Two thin-section bearings sit side by side on a fixed titanium sleeve in a spacecraft actuator, and their inner rings have to be locked against its shoulder. The sleeve ends in a 41 x 0.5 mm thread, 2.2 mm long, which starts level with the front ring's face. That ring is 41.275 mm in the bore and about 43.4 outside; the outer ring, 45.6 inside, turns with the output. A turning drum encloses the space, 45.6 mm across and 2.56 deep from the ring's face, and is fitted afterwards, so there is access from the front until then. The output may pull with 50 N along the axis. Nothing may work loose in launch vibration. Sixty a year.

Only 2.56 mm of depth is free, so this is a flat ring nut, 2.2 mm thick, with a little over four turns of the fine thread. It is 303 stainless steel, because titanium on the titanium sleeve would tend to gall.

At 44.6 mm outside it covers the inner ring's face and stays 0.5 mm clear of the drum round it. A hexagon would cut into the thread, and a wall of 1.8 mm has room for tiny pin holes at most, so four slots, 2 mm wide and 0.6 deep, take a key from the front. They leave 1.6 mm of full section below.

The bearing face and the thread are turned in one chucking, so that the nut pulls square on a thin ring. The slots are milled in the parted face, which touches nothing. Thread adhesive locks the nut.

The model, in CadQuery:

```python
"""Bearing nut."""

import cadquery as cq

EDGE = 0.3  # chamfer of the nut's two outer edges
MAIN_THREAD_D, MAIN_NUT_D, MAIN_NUT_T, NUT_SLOT_W, NUT_SLOT_DEPTH, MAIN_NUT_SLOTS = 41, 44.6, 2.2, 2, 0.6, 4

result = (
    cq.Workplane("XY")
    .circle(MAIN_NUT_D / 2)
    .extrude(MAIN_NUT_T)
    .edges("%CIRCLE")
    .chamfer(EDGE)
    .faces(">Z")
    .workplane()
    .hole(MAIN_THREAD_D)
    .polarArray(MAIN_NUT_D / 2, 0, 360, MAIN_NUT_SLOTS)
    .rect(MAIN_NUT_D / 2, NUT_SLOT_W)
    .cutBlind(-NUT_SLOT_DEPTH)
)
```
